We need the outer form of a small rotary code switch for a wafer loader's control panel. Two of them per machine hold settings that are changed now and then with a flat screwdriver. A finger brushing over the panel must not turn them. The contacts and detents inside are the switch maker's business, and tooling of our own is out of the question at 240 switches a year.

Take the top face of the circuit board as zero, with the switch's axis square to it. The switch stands on that board. Above it lies a cover plate with its underside at 9.52 mm and its front face at 11.04 mm. A 4.2 mm hole in the plate, on the switch's axis, is the only access. The two axes are 28 mm apart.

The only load is the screwdriver's light turning and pressing by hand. The machine stands in a clean room at 15 to 30 °C.

Access through a 4.2 mm hole, by screwdriver only, decides the heights. I choose a standard switch with injection-moulded PBT parts: 240 a year would not pay for a mould, and PBT insulates and tolerates soldering to the board.

The body is 7 mm square and 5 mm high. It stays 4.52 mm below the cover plate, and the board takes the push of the screwdriver.

From its middle rises a shaft of 3.8 mm diameter, which leaves 0.2 mm all round in the hole. The shaft ends 10 mm above the board. That is 0.48 mm inside the hole, so the hole leads the screwdriver onto the shaft, yet 11.04 - 10 = 1.04 mm below the front face, where a passing finger can't turn it.

A slot 0.7 mm wide and 1 mm deep runs across the whole end of the shaft and takes the flat blade.

CAD program (build123d, mm):

```python
"""Code switch."""

from build123d import *

UP = (0, 0, 1)
CUT = Mode.SUBTRACT


def block(x, y, z, mode=Mode.ADD):
    with Locations((sum(x) / 2, sum(y) / 2, sum(z) / 2)):
        Box(abs(x[1] - x[0]), abs(y[1] - y[0]), abs(z[1] - z[0]), mode=mode)


def span(width, middle=0):
    return middle - width / 2, middle + width / 2


def boss(point, way, d, length, mode=Mode.ADD):
    add(Solid.make_cylinder(d / 2, length, Plane(point, z_dir=way)), mode=mode)


with BuildPart() as switch:
    block(span(7), span(7), (0, 5))
    boss((0, 0, 5), UP, 3.8, 5)
    block(span(4), span(0.7), (9, 10), CUT)

result = switch.part
```
